A panelboard's door latches when pushed shut and opens with a finger. This part houses the latch and fills its cut-out, 52.4 x 32.4 mm in 1.5 mm sheet.

Take x from the cut-out's middle toward the door's free edge, z inward from the door's inner face.

- Pivot rod: along y at x = 0, z = 1.25; 2.5 mm thick, 2.4 at its tip. It also bears on the door beside the cut-out.
- Paddle: x = -14 to 22, 22.8 mm wide as far as x = 3.5 and 15.2 mm beyond, swings 25°. Its finger, 4.2 mm wide, draws the bolt from x = 9.5.
- Bolt: 13.2 x 7 mm, centred at z = 13.5, slides 5.2 mm along x. Its rails, 15.8 x 3.5 mm, run from x = -4 to 25.4.
- Two springs behind the bolt, at y = ±3, 4.4 mm inside, pushing 11 N in all when drawn.

Room: 4.9 mm before the door's face; behind its inner face 29 mm, or 17 for x < -20. Indoors, IP30. 2,000 a year.

Bezel, paddle well, bolt way and spring seats all have to line up, so I cast them as one piece. Zinc fills such thin walls, and chrome suits a part that is touched.

The bezel is 58 x 38 mm and 2 mm thick. It laps the cut-out by 2.8 mm, and the rod behind the door keeps it there without screws. The rod's holes are drilled: 2.6 mm in one wall, 2.38 mm in the other, so that only the tip is gripped.

The bolt's way opens toward the door's edge, where a slide in the die can leave it, and narrows inward by 1.2° a side. Its top is open but for a bridge at the mouth. Grooves guide the rails instead: 0.44 mm of play in z over 29.4 mm lets the bolt tip toward the door by 0.9° at most. Pegs of 3.6 mm keep the springs in place.

The finger needs a slot 5.6 mm wide through the floor. Whether that still meets IP30 is to be tested.

The model, in build123d:

```python
"""Latch body."""

from build123d import *

SHEET = 1.5
DRAFT = 0.5
SIDES = (-1, 1)
CUP_L, CUP_W, CUP_H = 52, 32, 7
BEZEL_RIM, BEZEL_T = 3, 2
CHANNEL_W, CHANNEL_BACK, WAY_DRAFT = 19.4, -10, 1.2
ROD_BOSS_D, ROD_BOSS_TOP = 6.5, 8.5
BOLT_W = 13.2
BOLT_H = 7
BOLT_Z = 10
BOLT_BACK = 6
BOLT_TRAVEL = 5.2
RAIL_W = 15.8
RAIL_H = 3.5
RAIL_PLAY = 0.22
BOLT_SPRING_Y, BOLT_SPRING_Z = 3, BOLT_Z + BOLT_H / 2
ROD_D = 2.5
ROD_SEAT = 2.38
ROD_BORE = 2.6
FINGER_X = 9.5
FINGER_T = 3


def outline(*corners):
    """A polygon; a corner (x, y, r) is rounded."""
    with BuildSketch() as sketch:
        Polygon(*[c[:2] for c in corners], align=None)
        for x, y, r in (c for c in corners if len(c) == 3):
            fillet(sketch.vertices().sort_by_distance((x, y, 0))[0], r)
    return sketch.sketch


def rect(x0, x1, y0, y1, r=0):
    with BuildSketch() as sketch:
        with Locations(((x0 + x1) / 2, (y0 + y1) / 2)):
            Rectangle(abs(x1 - x0), abs(y1 - y0))
        if r:
            fillet(sketch.vertices(), r)
    return sketch.sketch


def patch(wide, long, at=(0, 0), r=0):
    return rect(at[0] - wide / 2, at[0] + wide / 2, at[1] - long / 2, at[1] + long / 2, r)


def discs(d, *places):
    with BuildSketch() as sketch:
        with Locations(*places):
            Circle(d / 2)
    return sketch.sketch


def prism(sketch, start, end, plane=Plane.XY):
    """A sketch on a plane, extruded between two offsets from it."""
    with BuildPart() as part:
        with BuildSketch(plane.offset(start)):
            add(sketch)
        extrude(amount=end - start)
    return part.part


def across(sketch, width, plane=Plane.XY):
    return prism(sketch, -width / 2, width / 2, plane)


def drafted(sketch, start, end, draft=DRAFT, plane=Plane.XY):
    """As prism, true to size at the start and narrowing toward the end."""
    with BuildPart() as part:
        extrude(sketch, amount=abs(end - start), taper=draft)
    shape = part.part if end > start else part.part.mirror(Plane.XY)
    return shape.moved(plane.offset(start).location)


def dished(sketch, start, end, draft, r=0.5):
    """As drafted, with rounded edges at the end: a cored pocket, or a rib."""
    with BuildPart() as part:
        add(drafted(sketch, start, end, draft))
        fillet(part.edges().group_by(Axis.Z)[-1 if end > start else 0], r)
    return part.part


def round_roots(builder, r):
    """Fillets all that stands on the floor of the part being built."""
    floor = builder.faces().filter_by(Plane.XY).sort_by(Axis.Z)[1]
    fillet([edge for root in floor.inner_wires() for edge in root.edges()], r)


def latch_wells():
    """The hollows behind the paddle: finger well, paddle well, the hood's cores, and the slot for the paddle's finger."""
    end, face, wall = CUP_L / 2, -SHEET - BEZEL_T, CHANNEL_BACK - 1.6
    return [dished(rect(3.5 - end, 6, -12, 12, 2), face, 5.2, 2),
            dished(rect(6 - end, end - 2.5, -8.4, 8.4, 1), face, 8.1, 2),
            dished(rect(6 - end, wall, -10.6, 10.6, 1), 4, BOLT_Z, 3),
            *[dished(rect(wall - 5, wall - 0.3, j * 3.8, j * 10, 1.5), BOLT_Z - 1, BOLT_Z + 3, 4) for j in SIDES],
            drafted(rect(2, FINGER_X + FINGER_T / 2 + 0.1, -2.8, 2.8, 0.5), 8, BOLT_Z + 0.5, 2)]


def latch_body_casting():
    end, face, top = CUP_L / 2, -SHEET - BEZEL_T, BOLT_Z + BOLT_H
    with BuildSketch() as shelf:  # with a boss over the rod
        add([rect(-end, end, -SHEET, CUP_H), discs(ROD_BOSS_D, (0, ROD_BOSS_TOP - ROD_BOSS_D / 2))])
        fillet(shelf.vertices().filter_by_position(Axis.X, -ROD_BOSS_D, ROD_BOSS_D), 0.8)
    with BuildPart() as body:
        add(drafted(rect(CHANNEL_BACK - 8, end, -CUP_W / 2, CUP_W / 2), -SHEET, top, 1.5))
        add(across(shelf.sketch, CUP_W, Plane.XZ), mode=Mode.INTERSECT)
        add(drafted(rect(CHANNEL_BACK - 1, end - 0.3, -CHANNEL_W / 2, CHANNEL_W / 2), CUP_H, top, 1.5))
        roots = body.edges().filter_by_position(Axis.Z, CUP_H - 0.1, ROD_BOSS_TOP + 0.1)
        fillet([edge for edge in roots if abs(abs(edge.center().Y) - CHANNEL_W / 2) < 0.1], 0.5)
        add(drafted(patch(CUP_L + 2 * BEZEL_RIM, CUP_W + 2 * BEZEL_RIM, r=3), -SHEET, face, 6))
        add(drafted(patch(CUP_L + 0.1, CUP_W + 0.1), -SHEET, 0, 1.5))  # this lies in the door's cut-out
        round_roots(body, 0.3)
        for z, x, wide in ((-SHEET, -end, CUP_W), (12.5, 5 - end, 24.5), (top, CHANNEL_BACK - 1.5, CHANNEL_W - 1)):
            with BuildSketch(Plane.XY.offset(z)):  # hood over the finger well
                add(rect(x, CHANNEL_BACK, -wide / 2, wide / 2))
        loft(ruled=True)
        add(bolt_way(2), mode=Mode.SUBTRACT)
        add(drafted(rect(end - 8.5, end - 0.6, 0.3 - CHANNEL_W / 2, CHANNEL_W / 2 - 0.3), top, top + 2, 3))  # bridge
        for z, size in ((11.5, 0.8), (top, 6)):
            with BuildSketch(Plane.XY.offset(z)):  # three-sided dimple
                with Locations((CHANNEL_BACK - 4.8, 0)):
                    RegularPolygon(size, 3, rotation=180)
        loft(ruled=True, mode=Mode.SUBTRACT)
        add([dished(rect(8, end - 2, j * 10.2, j * 14.2, 1), CUP_H, -1, 2) for j in SIDES], mode=Mode.SUBTRACT)
        add(drafted(discs(3, *[(16, j * 14.2) for j in SIDES]), -SHEET, CUP_H, 1.5))  # bosses for the ejectors
        add([bolt_way(), rail_grooves(), *latch_wells()], mode=Mode.SUBTRACT)
        add(spring_pegs(CHANNEL_BACK, 1))
        back = body.faces().filter_by(Plane.YZ).sort_by_distance((CHANNEL_BACK, 0, BOLT_SPRING_Z))[0]
        fillet([root.edge() for root in back.inner_wires()], 0.4)
    return body.part


def rail_grooves():
    mouth = patch(RAIL_W + 0.7, RAIL_H + 2 * RAIL_PLAY, (0, BOLT_SPRING_Z))
    return drafted(mouth, CUP_L / 2, CHANNEL_BACK, WAY_DRAFT, Plane.YZ)


def bolt_way(headroom=0.5):
    half, floor, roof = BOLT_W / 2 + 0.3, BOLT_Z - 0.6, BOLT_Z + BOLT_H + headroom
    mouth = outline((-half, floor, 1.3), (half, floor, 1.3), (half, roof), (-half, roof))
    with BuildPart() as room:
        add(drafted(mouth, CUP_L / 2, CHANNEL_BACK, WAY_DRAFT, Plane.YZ))
        fillet(room.edges().group_by(Axis.X)[0].sort_by(Axis.Z)[:-1], 0.35)
    return room.part


def spring_pegs(x, way, root=0.0):
    """Two pegs inside the bolt's springs; those of body and bolt meet at the end of its travel."""
    long = (BOLT_BACK - CHANNEL_BACK - BOLT_TRAVEL) / 2 + root
    return drafted(discs(3.6, *[(j * BOLT_SPRING_Y, BOLT_SPRING_Z) for j in SIDES]), x, x + way * long, 3, Plane.YZ)


casting = latch_body_casting()
far = ROD_SEAT

with BuildPart() as part:
    add(casting)
    for j, d in zip(SIDES, (ROD_BORE, far)):
        add(prism(discs(d, (0, ROD_D / 2)), 0, -j * CUP_W / 2, Plane.XZ), mode=Mode.SUBTRACT)

result = part.part
```
